- Last gear of a small camera's swivel drive, and the slipping half of its clutch: it must carry 0.25 N m, and slip before 0.74 N m breaks the motor's gearbox.
- Datum: the friction face of the stainless flange that it drives, positive outward.
- Flange: 27 mm across, from −1.2 to 0. A curved slot runs through it, from 8.9 to 12.1 mm radius; a fixed stop pin stands in the slot and ends at −0.4 mm.
- Stub shaft: 7.97 mm, with a circlip whose inner face is at 1.55 mm.
- Disc spring: 16 × 8.2 × 0.4 mm, about 150 N at a height of 0.55 mm.
- Driven by an idler of module 0.5, 40 teeth, 20 degrees, from −1.2 to 2.3 mm, on 26 mm centres.
- Room: 17 mm radius, from −1.6 to 3.4 mm.
- 40 degrees a second, in a sealed cover.
- 200 a year.

The centres ask for 64 teeth. They measure 33 mm over the tips and clear the room by 0.5 mm.

Bronze slides on the stainless flange without seizing, so the gear can be the clutch disc itself. Friction face and bore are turned in one chucking, to run true, and the teeth are then hobbed.

To fit in 3.5 mm, the gear is hollowed from both sides. A recess of 27.8 mm takes the flange, and one of 17 mm takes the spring. The web between them is 1 mm thick, which leaves the spring its 0.55 mm under the circlip. The rim keeps nearly 1.5 mm under the tooth roots.

The spring presses at about 8 mm radius, and itself slips on the circlip at about 4.1 mm. With a friction of 0.15 that holds 150 × 0.15 × 12.1 = 0.27 N m; with 0.3 it holds 0.54. Both lie in the window, but the slip torque must be measured.

The model, in FreeCAD:

```python
"""Swivel gear. Z points outward, and the friction face lies at z = 31.1.
A disc spring presses its web on the stainless flange with 150 N, so that it slips between 0.27 and 0.54 N m, as friction has it; the motor's gearbox bears 0.74."""

import math
import FreeCAD as App
import Part
from FreeCAD import Vector

UP = Vector(0, 0, 1)
FINE_MODULE = 0.5
FINE_W = 3.5
SWIVEL_TEETH = 64
FINE_GEAR_X = 29.9
CLUTCH_D = 27
CLUTCH_FACE_X = 31.1
CLUTCH_WEB = 1
TRUNNION_D = 8


def polar(length, angle):
    return length * math.cos(math.radians(angle)), length * math.sin(math.radians(angle))


def flank_angle(r, module, teeth, backlash):
    """Half the angle that an involute tooth of 20 degrees covers at radius r."""
    pitch_r, pressure = module * teeth / 2, math.radians(20)
    roll = math.acos(min(1, pitch_r * math.cos(pressure) / r))
    return math.degrees((math.pi * module / 2 - backlash) / (2 * pitch_r) + math.tan(pressure) - pressure - math.tan(roll) + roll)


def spur_outline(z, module, teeth):
    """The outline of a spur gear with a tooth on +X."""
    pitch_r = module * teeth / 2
    root, tip = pitch_r - 1.25 * module, pitch_r + module
    spot = lambda r, k, side: Vector(*polar(r, 360 * k / teeth + side * flank_angle(r, module, teeth, 0.06 * module)), z)
    edges = []
    for k in range(teeth):
        edges += [
            Part.Arc(spot(root, k, -1), spot(pitch_r, k, -1), spot(tip, k, -1)).toShape(),
            Part.LineSegment(spot(tip, k, -1), spot(tip, k, 1)).toShape(),
            Part.Arc(spot(tip, k, 1), spot(pitch_r, k, 1), spot(root, k, 1)).toShape(),
            Part.LineSegment(spot(root, k, 1), spot(root, k + 1, -1)).toShape(),
        ]
    return Part.Face(Part.Wire(edges))


gear = spur_outline(FINE_GEAR_X, FINE_MODULE, SWIVEL_TEETH).extrude(UP * FINE_W)
gear = gear.cut(Part.makeCylinder(TRUNNION_D / 2, FINE_W, Vector(0, 0, FINE_GEAR_X)))
gear = gear.cut(Part.makeCylinder((CLUTCH_D + 0.8) / 2, CLUTCH_FACE_X - FINE_GEAR_X, Vector(0, 0, FINE_GEAR_X)))
gear = gear.cut(Part.makeCylinder(17 / 2, FINE_W, Vector(0, 0, CLUTCH_FACE_X + CLUTCH_WEB)))

result = gear
Part.show(result)
```
